We need the plate that carries the maker's name on the front of a machine tool, 120 a year. It sits on a flat, painted cast-iron face that leans back 1.1°. Four M4 threads, 8 mm deep, are already there on a rectangle 320 wide and 146 high; they are drilled in a casting, so allow for some error of position. Measured from the lower left thread, the flat face ends 9 mm below and 20 mm to the left. Above and to the right there is ample room. Coolant splashes the plate, and operators wipe it and lean on it. It carries no other load.

The plate only has to stay flat, keep its paint and fit four threads. I cut it from 5052 aluminium sheet, which stands coolant well, and powder-coat it.

At 334 x 160 mm it reaches 7 mm past each thread. That keeps 2 mm from the lower edge of the face and leaves 3.2 mm of sheet outside a 7.6 mm button head. With screws 320 mm apart, thin sheet would bow and drum when someone leans on it, so I use 3.04 mm.

The holes are 5 mm, which gives an M4 screw 0.5 mm each way for errors in the casting's threads. An M4 x 8 screw still has about 5 mm of thread in the iron. The corners have a 3 mm radius, so that they don't catch a wiping cloth.

The part in OpenSCAD (millimetres):

```openscad
// Name plate. The origin is the middle of its back, with x to the right, y up and z out of the face; the lower left thread lies at (-160, -73).

$fn = 96;

clear_4 = 4.5;  // clearance hole for an M4 screw
thick = 3.04;
name_plate = [334, 160];
name_edge = 7;

size = name_plate;
t = thick;
edge = name_edge;
r = 3;
eps = 0.01;

module plate() {
    linear_extrude(t)
        offset(r)
            square([size[0] - 2 * r, size[1] - 2 * r], center = true);
}

module holes() {
    for (x = [-1, 1], y = [-1, 1])
        translate([x * (size[0] / 2 - edge), y * (size[1] / 2 - edge), -eps])
            cylinder(d = clear_4 + 0.5, h = t + 2 * eps);
}

difference() {
    plate();
    holes();
}
```
